A brake pedal's lever presses on the flat end of this piece, which drives fluid out of a 14 mm bore at up to 207 bar; the push reaches 3,190 N, with 0.15 of it dragging sideways. Stations run from the housing's outer face: at rest the pushed end stands 28 mm outside, a stop washer with a 12.4 mm hole bears at 6.4 mm, the bore guides from 8 mm, and reservoir fluid enters through a 3 mm port at 35 mm, while the stroke is 16 mm inward. It carries a rear cup, 4 mm long for a 10 mm seat, that must never reach the port, and a front cup, 4 mm long for an 8 mm seat, with its heel at 37.2 mm on a 0.2 mm washer; fluid must get past the front cup on return, a spring seat locates in the front end by a 4.5 x 4.5 mm pin, and 50,000 are needed yearly, for use in mud and salt.

The sideways drag calls for a long guide, so rod and piston are one piece, turned from brass C360. Brass needs no coating on the exposed 12 mm rod.

Two 13.95 mm guides, a rear land and a front head, run in the bore with 0.05 mm clearance. The land's shoulder rests on the stop washer. Between them a 12.5 mm waist and an 8 mm throat hold reservoir fluid.

The rear cup's 10 mm seat is the weakest section in bending. With the full lever and a centred push it has at most 478 × 40.5 / 98 = 197 MPa, plus 41 MPa of thrust, against a yield of about 310 MPa. Its roots have a 0.8 mm radius. The seat starts at 12.5 mm, which keeps the cup's lip 1 mm short of the port at full stroke, or 0.5 mm if the cup sits forward.

Four 1.2 mm holes through the 2.5 mm head let fluid return to the front cup. The 4.5 mm nose leaves cup and washer 0.3 mm to lift.

CAD program (FreeCAD, mm):

```python
"""Plunger. Rod, rear land, secondary seat, waist, throat, drilled head and primary seat, in one piece."""

import math

import FreeCAD as App
import Part
from FreeCAD import Vector

FINE_BREAK = 0.2
DRILL_POINT = 140
BORE = 14
GROOVE_Y = 3.9
CLIP_T = 1
STOP_T = 1.5
STOP_Y = GROOVE_Y + CLIP_T
ROD_D, ROD_OUT, ROD_CHAMFER = 12, 28, 0.6
LAND_D, SECONDARY_D, WAIST_D, THROAT_D, PRIMARY_D = BORE - 0.05, 10, 12.5, 8, 8
LAND_Y, SECONDARY_Y, THROAT_Y, HEAD_Y, PRIMARY_Y = STOP_Y + STOP_T, 12.5, 29, 34.5, 37
SEAT_W, GROOVE_R = 4.5, 0.8  # the cups' seats, and the roots of the plunger's two grooves
REFILL_D, REFILL_SINK, REFILL_PCD, REFILLS = 1.2, 1.5, 11, 4
PIN_HOLE, PIN_HOLE_L, CENTRE_D = 4.7, 5, 5.6  # takes the spring seat's pin
NOSE_Y = PRIMARY_Y + SEAT_W

steps = ((ROD_D, -ROD_OUT, LAND_Y), (LAND_D, LAND_Y, SECONDARY_Y), (SECONDARY_D, SECONDARY_Y, SECONDARY_Y + SEAT_W),
         (WAIST_D, SECONDARY_Y + SEAT_W, THROAT_Y), (THROAT_D, THROAT_Y, HEAD_Y), (LAND_D, HEAD_Y, PRIMARY_Y), (PRIMARY_D, PRIMARY_Y, NOSE_Y))


def rims(shape, *diameters):
    return [e for e in shape.Edges
            if isinstance(e.Curve, Part.Circle) and any(abs(2 * e.Curve.Radius - d) < 0.01 for d in diameters)]


def countersunk(d, sink_d, angle, depth, top):
    down = Vector(0, 0, -1)
    sink_depth = sink_d / 2 / math.tan(math.radians(angle / 2))
    hole = Part.makeCylinder(d / 2, depth, top, down)
    return hole.fuse(Part.makeCone(sink_d / 2, 0, sink_depth, top, down))


cylinders = [Part.makeCylinder(d / 2, end - start, Vector(0, 0, start)) for d, start, end in steps]
plunger = cylinders[0].multiFuse(cylinders[1:])

roots = [e for e in rims(plunger, SECONDARY_D, THROAT_D) if e.Curve.Center.z < PRIMARY_Y - 1]
plunger = plunger.makeFillet(GROOVE_R, roots)
plunger = plunger.makeChamfer(FINE_BREAK, rims(plunger, LAND_D, WAIST_D))
nose = [e for e in rims(plunger, PRIMARY_D) if e.Curve.Center.z > NOSE_Y - 0.01]
plunger = plunger.makeChamfer(FINE_BREAK, nose)
rod_end = [e for e in rims(plunger, ROD_D) if e.Curve.Center.z < -ROD_OUT + 0.01]
plunger = plunger.makeChamfer(ROD_CHAMFER, rod_end)

plunger = plunger.cut(countersunk(PIN_HOLE, CENTRE_D, 60, PIN_HOLE_L, Vector(0, 0, NOSE_Y)))
for i in range(REFILLS):
    a = 2 * math.pi * i / REFILLS
    top = Vector(REFILL_PCD / 2 * math.cos(a), REFILL_PCD / 2 * math.sin(a), PRIMARY_Y)
    plunger = plunger.cut(countersunk(REFILL_D, REFILL_SINK, DRILL_POINT, SEAT_W, top))

result = plunger
Part.show(result)
```
